A camera robot's cast aluminium covers have shallow round-ended seats, 48 mm long and 18 mm wide, ten on each robot. In each seat are two holes for M4 screws, 15 mm to either side of its centre. Most of these screws also hold the cover itself.

Design the piece that lies in the seat under the two screws. It spreads their pressure on the casting, and it is where crew dress an extra camera lead along the arm, so there must be nothing sharp and no raised screw head to chafe a cable or catch a sleeve. It should go into its seat either way round, with room for the paint on both. Dry indoor use, handled daily. We need 500 a year.

The heads must not stand up, so the piece needs enough thickness for countersunk M4 screws. At 6 mm, a 9.2 mm countersink goes 2.35 mm deep and leaves 3.65 mm of metal under it to spread the load.

The outline is a slot shape, 46 × 16 mm, with 1 mm of room all round in the milled seat for paint and error in the holes. Its end radii are centred on the screws, 30 mm apart, so each countersink has an even 3.4 mm of metal round it. The shape is symmetric and fits either way round.

I use 5052 aluminium sheet, which is light and doesn't rust where the paint gets scratched. The outline is laser cut; the holes are drilled and countersunk in a jig. Tumbling then takes off the sharp edges that a cable would rub on, and paint finishes it.

The model, in CadQuery:

```python
"""Clamp pad."""

import cadquery as cq

CLEAR = 4.5
SINK_D = 9.2  # countersink for M4

PAD, PAD_T, PAD_PITCH = (46, 16), 6, 30

# Holes for ISO 10642 M4 screws.
result = (
    cq.Workplane("XY")
    .slot2D(*PAD)
    .extrude(PAD_T)
    .faces(">Z")
    .workplane(origin=(0, 0, PAD_T))
    .pushPoints([(PAD_PITCH / 2, 0), (-PAD_PITCH / 2, 0)])
    .cskHole(CLEAR, SINK_D, 90)
)
```
